Hard plastic fingertips slip, so two fingers of a prosthetic hand each get a soft gripping surface. The seat is a cylinder of 6.5 mm radius round the fingertip's axis, open for 204° about the palm side and 9.8 mm long, with a step of 0.5 to 1 mm up to the bare fingertip at its rear. In a pinch the surface is pressed with about 5 N against a similar one on the thumb, and the two together must hold a 0.5 kg object by friction. It meets sweat, rain and daily rubbing. At two an arm, 60 are needed a year.

Holding 4.9 N between two faces pressed with 5 N takes a friction of about 0.5. Rubber on dry household things should give that, and bare plastic may not.

I cut the pad from 1.5 mm sheet, which needs no mould. Against that step it stands at least 0.5 mm proud, so the rubber touches before the fingertip does. The step behind it shields the glue line at the rear edge, but the top 0.5 to 1 mm of that edge stands clear and can still catch on things.

The strip is 9.5 mm long, a little less than the seat, and wraps 200° of the 204°. That carries the grip well up both sides for things held askew. Flat, it measures 7.25 x 3.49 = 25.3 mm by 9.5 mm. The corners are rounded to 2 mm, because square ones peel first.

It is glued over its whole face, and bound round the fingertip until the glue has set, since the bent rubber wants to spring open.

CAD program (CadQuery, mm):

```python
"""Finger pad. A strip of rubber, wrapped round the palm side of a tip."""

import cadquery as cq

PAD_T = 1.5
PAD_L = 9.5
PAD_WRAP = 200
PAD_CORNER = 2
PAD_R = 6.5

strip = (
    cq.Workplane("XY")
    .moveTo(0, PAD_R)
    .rect(PAD_L, PAD_T, centered=False)
    .revolve(PAD_WRAP, (0, 0, 0), (1, 0, 0))
)
pad = (
    strip.rotate((0, 0, 0), (1, 0, 0), 270 - PAD_WRAP / 2)
    .edges()
    .filter(lambda edge: abs(edge.Length() - PAD_T) < 0.01)
    .fillet(PAD_CORNER)
)

result = pad
```
